When our contactor opens under load, up to 35 A at 400 V, an arc burns at each break. I want a piece round every break that pulls the arc off the silver tips and cools it. There are sixteen breaks in a product, so 48,000 pieces a year. Indoors, 5 to 40 °C.

Measure heights from the fixed contact's face, and distances outward from the pole's centre. The fixed tip is 5 mm across, 1 mm high, centred at 8.75 mm. The moving copper bridge is 7 mm wide, ends at 11.6 mm and sweeps heights 2 to 6.9. Stay at least 1 mm from bridge and fixed contact.

The chamber is 11.4 mm wide. Ledges at height 1.6 flank the contact's neck, stops stand at 6.3 and 14.1 mm, and the lid at 9.1. Gas must escape outward, below a guard whose edge hangs at height 7.

Steel attracts an arc, because the arc's own magnetic field is drawn into it, and it also soaks up heat. The chute is therefore a U of DC01 steel, 0.61 mm thick, wrapped round the break with its open side toward the pole's centre so that the bridge can enter. It is stamped and bent in a strip tool, then nickel plated against rust.

Outside it is 11.2 mm wide, 7.4 mm deep and 7.4 mm high. That leaves 0.1 mm a side in the chamber, 0.4 mm in all between the stops and 0.1 mm under the lid, so it needs no fastener.

The inside is 10 mm wide. The bridge clears the sides by 1.5 mm and the back by 1.6 mm, and the ledges keep the steel 1.6 mm above the fixed contact.

A 3 mm hole through the back lets gas out. Its top edge is at height 6.8, just below the guard.

The part in CadQuery (millimetres):

```python
"""Arc chute. A vented steel U round one break, clear of both contacts: it draws the arc off the tips, splits and cools it.

z = 0 is the chute's lower edge, 1.6 mm above the fixed contact's face; y runs outward from the pole's centre.
"""

import cadquery as cq

THROAT_Y = 14
CHUTE_T = 0.61
CHUTE_W = 11.2
CHUTE_Y0 = 6.4
CHUTE_Y1 = THROAT_Y - 0.2
CHUTE_H = 7.4


def block(width, length, radius):
    """Upright block from the open end of the U, with its two far corners rounded."""
    return (
        cq.Workplane("XY", origin=(0, CHUTE_Y0, 0))
        .box(width, length, CHUTE_H, centered=(True, False, False))
        .edges("|Z")
        .edges(">Y")
        .fillet(radius)
    )


length = CHUTE_Y1 - CHUTE_Y0
vent = (
    cq.Workplane("XZ", origin=(0, CHUTE_Y1, CHUTE_H / 2))
    .circle(3 / 2)
    .extrude(CHUTE_T)
)

result = (
    block(CHUTE_W, length, 2 * CHUTE_T)
    .cut(block(CHUTE_W - 2 * CHUTE_T, length - CHUTE_T, CHUTE_T))
    .cut(vent)
)
```
